Two identical covers close the top and bottom of a rack-mount RF generator. The lower one slides on the rack's rails under a unit of up to 12 kg. Places are from the centre of the case, across and along; heights are outward from the plane on which the cover seats.

- Seats: side ledges with M3 threads at 103 mm across and 0 and 165 mm along; end flanges with M3 threads at 0 and 86.5 mm across and 241.5 mm along.
- Room: 213.6 mm between the walls' lips, 497.5 mm lengthwise, 4.4 mm of height.
- Earthing: foam strips 3.8 mm thick on the end flanges, to be squeezed to 2.5 mm.
- Safety switch: a flat inner face at 2.5 mm height must press its button, 62 mm across and 176 mm toward the front.
- Inside, a partition 186 mm wide rises to 2 mm.
- A badge up to 63 x 39 mm must not stand proud.
- No opening may admit a 12 mm finger.
- 1,600 a year, used indoors.

Nothing may catch on the rails, yet twelve screws hold each cover. So I sink the screws and keep the main face flat.

The cover is 1.5 mm 5052 sheet, 213 x 497 mm, punched on a turret press, folded and painted, with its joint faces left bare so that the seams conduct. Both long edges step inward by 2.5 mm on to the ledges. At each end, three dimples of the same depth reach the flanges. A pan head 2.4 mm high then ends 0.1 mm below the outer face.

The same 2.5 mm sets the foam's squeeze and puts the inner face where the switch button needs it. It also leaves 0.5 mm over the partition, so little air can run back there.

The badge field is 64 x 40 mm at its floor and 1 mm deep. The holes are symmetrical about both centrelines, so one piece serves top and bottom. Its long edges clear the walls' lips by 0.3 mm.

CAD program (OpenSCAD, mm):

```openscad
// Cover, drawn outer face down: z runs inward from the outer face, and the plane on which it seats is at z = 4.

$fn = 96;

SHEET = 1.5;
BEND_R = 1.5;
CLEAR = 3.4;  // M3
COVER = [213, 497];
STEP = 2.5;
STEP_X = 94.5;  // the ramp spans the brake die
STEP_ANGLE = 25;
DIMPLE = 6.4;
DIMPLE_XS = [-86.5, 0, 86.5];  // the outer ones clear the brake die
DIMPLE_Y = 241.5;
DIMPLES = [for (x = DIMPLE_XS, y = [-DIMPLE_Y, DIMPLE_Y]) [x, y]];
EDGE_X = 103;
EDGE_YS = [-165, 0, 165];
EDGE_SCREWS = [for (x = [-EDGE_X, EDGE_X], y = EDGE_YS) [x, y]];
BADGE = [64, 40];
BADGE_R = 1.5;
BADGE_DEPTH = 1;
eps = 0.01;

ramp_end = STEP_X + STEP / tan(STEP_ANGLE);
edge = COVER[0] / 2;

function arc(c, r, a0, a1, n = 12) =
    [for (i = [0:n]) let (a = a0 + (a1 - a0) * i / n) c + r * [cos(a), sin(a)]];

module rounds(d, z0, z1, at) {
    for (p = at)
        translate([p[0], p[1], z0]) cylinder(d = d, h = z1 - z0);
}

// 45 degree cones, their wide ends eps below z
module dimples(d, at, z) {
    for (p = at)
        translate([p[0], p[1], z - eps])
            cylinder(r1 = d / 2 + STEP + eps, r2 = d / 2, h = STEP + eps);
}

// 45 degree raised panel, its wide end eps below z
module badge(z) {
    hull()
        for (x = [-1, 1], y = [-1, 1])
            translate([x * (BADGE[0] / 2 - BADGE_R), y * (BADGE[1] / 2 - BADGE_R), z - eps])
                cylinder(r1 = BADGE_R + BADGE_DEPTH + eps, r2 = BADGE_R, h = BADGE_DEPTH + eps);
}

module half_profile() {
    bend = (BEND_R + SHEET / 2) * tan(STEP_ANGLE / 2);
    low = [STEP_X - bend, SHEET + BEND_R];  // bend centres
    high = [ramp_end + bend, STEP - BEND_R];
    polygon(concat(
        [[-eps, 0]],
        arc(low, BEND_R + SHEET, -90, STEP_ANGLE - 90),
        arc(high, BEND_R, 90 + STEP_ANGLE, 90),
        [[edge, STEP], [edge, STEP + SHEET]],
        arc(high, BEND_R + SHEET, 90, 90 + STEP_ANGLE),
        arc(low, BEND_R, STEP_ANGLE - 90, -90),
        [[-eps, SHEET]]
    ));
}

module cover() {
    difference() {
        union() {
            rotate([90, 0, 0])
                linear_extrude(COVER[1], center = true) {
                    half_profile();
                    mirror([1, 0]) half_profile();
                }
            dimples(DIMPLE, DIMPLES, SHEET);
            badge(SHEET);
        }
        dimples(DIMPLE, DIMPLES, 0);
        badge(0);
        rounds(CLEAR, -eps, STEP + SHEET + eps, concat(DIMPLES, EDGE_SCREWS));
    }
}

cover();
```
